Air has to escape through a window in the flat top of a pool robot's filter basket as the robot sinks, while dirt coarser than about 0.2 mm stays inside. The window is 51 × 37 mm, in a 2 mm polypropylene cover, and the piece goes on the cover's underside, where a lip stands 4.5 mm ahead of the window and the cover bends down 4.8 mm behind it. If the basket is turned over full of water, 155 mm deep, the piece carries 1.5 kPa; it stays in chlorinated water for whole seasons, and 40,000 are needed a year.

Holes of 0.2 mm are too fine to mould into the cover, so the window gets a woven polyester of 180 microns, 0.3 mm thick. Polyester stays solid at the heat that melts polypropylene, so the cover's plastic can be melted into the weave all round.

That weld needs a margin. The lip leaves 4.5 mm in front, so the piece overlaps the window by 4 mm on every side and measures 59 × 45 mm. The same overlap all round means that it can be turned over or end for end.

Turned over, 1.5 kPa on 51 × 37 mm is 2.8 N, spread over 176 mm of weld, which is very little.

A die cuts it from the roll in one stroke. The corners have a 2 mm radius, so that no sharp point starts to lift.

The model, in OpenSCAD:

```openscad
// Top mesh.

$fn = 96;

MESH_T = 0.3;
PANE_W = 51;
TOP_WINDOW = [PANE_W, 37];
MESH_LAP = 4;
MESH_R = 2;

TOP_MESH = [for (size = TOP_WINDOW) size + 2 * MESH_LAP];

module patch(size, r) {
    offset(r = r)
        square([for (s = size) s - 2 * r], center = true);
}

linear_extrude(height = MESH_T)
    patch(TOP_MESH, MESH_R);
```
